A motor's connector box must turn by 180 degrees on top of the housing, lock anywhere, and keep out water jets. You are designing the fixed piece it turns on. Heights are from the housing's seat.

- Housing: flat seat 102 mm across; 44 mm pilot bore with an O-ring 44 x 2 round its mouth; four M5 threads, 12.5 mm deep, on an 82 mm circle, 45 degrees off the line of the motor's shaft. The rear shield begins 50 mm from the swivel axis.
- Box: underside at 5 mm; bore 52 mm up to 14.5, then 50 mm up to its floor at 22. Two M5 locking screws point inward from opposite sides at 11.5. A 6 mm stop pin at 31 mm radius reaches down to 2.4. Seen from above, with the shaft pointing to -Y, it travels from -45 to 135 degrees, counted anticlockwise from +X.
- Nine leads and cables pass up the middle through a 36 mm bush, whose top lies in the pilot bore 4.2 mm below the seat, and twist as the box turns.

The skin may reach 125 °C. 400 a year.

A disc with a hollow neck does the job, and both are round, so I turn it in one piece. The screws bear hard on the neck and the place is wet, hence stainless 303.

The disc is 98 mm across, which stays 1 mm clear of the rear shield, and 5 mm thick. Four countersunk screws hold it, so the box can pass over them. A 43.9 mm pilot underneath centres it. An arc slot, 6.4 mm wide and 3 mm deep, takes the stop pin and ends the turn after 180 degrees.

The neck is 49.94 mm in the box's upper bore. The locking screws enter a groove 45 mm across, so they clamp at any angle and also keep the box from lifting off. The groove for an FKM O-ring 47.5 x 1.5 lies above them, at 18.5 mm. On the way in, the ring passes the screw holes in the wider 52 mm bore, untouched. The leads have a 36 mm bore with broken edges.

CAD program (CadQuery, mm):

```python
"""Swivel base."""

import math
import cadquery as cq

BREAK = 0.5  # broken edges on the bore, the pilot and the neck
CLEAR = {3: 3.4, 5: 5.5, 6: 6.6, 8: 9.0, 10: 11.0}
COUNTERSINK_D = 11.2  # ISO 10642 M5
BASE_D = 98
BASE_T = 5
BASE_PCD = 82
BASE_PILOT_D = 43.9
BASE_PILOT_H = 4
NECK_D = 49.94
NECK_H = 21.5
NECK_BORE = 36
NECK_STEP = 2
LOCK_Z, LOCK_GROOVE_D, LOCK_GROOVE_W = 11.5, 45, 5.6
NECK_RING_Z, NECK_RING_D, NECK_RING_W = 18.5, 47.6, 2
STOP_R = 31
STOP_ANGLE = -45
STOP_D = 6
STOP_SLOT_W = 6.4
STOP_SLOT_H = 3
SWIVEL_RANGE = 180
STOP_END = math.degrees((STOP_SLOT_W - STOP_D) / 2 / STOP_R)


def polar(r, degrees):
    return r * math.cos(math.radians(degrees)), r * math.sin(math.radians(degrees))


def chamfered(points):
    """The corners of an outline; a third number breaks that corner."""
    out = []
    for before, (r, z, *size), after in zip(points[-1:] + points, points, points[1:] + points):
        for other in (before, after) if size else ():
            share = size[0] / math.dist((r, z), other[:2])
            out.append((r + (other[0] - r) * share, z + (other[1] - z) * share))
        out += [] if size else [(r, z)]
    return out


def swivel_base_outline():
    neck, collar = NECK_D / 2, (NECK_D + NECK_STEP) / 2
    groove = lambda below, d, z, w: [(below, z - w / 2), (d / 2, z - w / 2), (d / 2, z + w / 2), (neck, z + w / 2)]
    return [
        (NECK_BORE / 2, -BASE_PILOT_H, BREAK), (BASE_PILOT_D / 2, -BASE_PILOT_H, BREAK), (BASE_PILOT_D / 2, 0), (BASE_D / 2, 0), (BASE_D / 2, BASE_T, 1), (collar, BASE_T),
        *groove(collar, LOCK_GROOVE_D, LOCK_Z, LOCK_GROOVE_W), *groove(neck, NECK_RING_D, NECK_RING_Z, NECK_RING_W), (neck, NECK_H, BREAK), (NECK_BORE / 2, NECK_H, 1),
    ]


def stop_slot(width):
    """The arc in the base that the box's stop pin runs in."""
    inner, outer = STOP_R - width / 2, STOP_R + width / 2
    start, end = STOP_ANGLE + STOP_END, STOP_ANGLE + SWIVEL_RANGE - STOP_END
    return (
        cq.Workplane("XY", origin=(0, 0, BASE_T))
        .moveTo(*polar(outer, start))
        .threePointArc(polar(outer, (start + end) / 2), polar(outer, end))
        .tangentArcPoint(polar(inner, end), relative=False)
        .threePointArc(polar(inner, (start + end) / 2), polar(inner, start))
        .tangentArcPoint(polar(outer, start), relative=False)
        .close()
        .extrude(-STOP_SLOT_H)
    )


base = (
    cq.Workplane("XZ")
    .polyline(chamfered(swivel_base_outline()))
    .close()
    .revolve(360, (0, 0), (0, 1))
    .copyWorkplane(cq.Workplane("XY", origin=(0, 0, BASE_T)))
    .polarArray(BASE_PCD / 2, 45, 360, 4)
    .cskHole(CLEAR[5], COUNTERSINK_D, 90)
    .cut(stop_slot(STOP_SLOT_W))
)

result = base
```
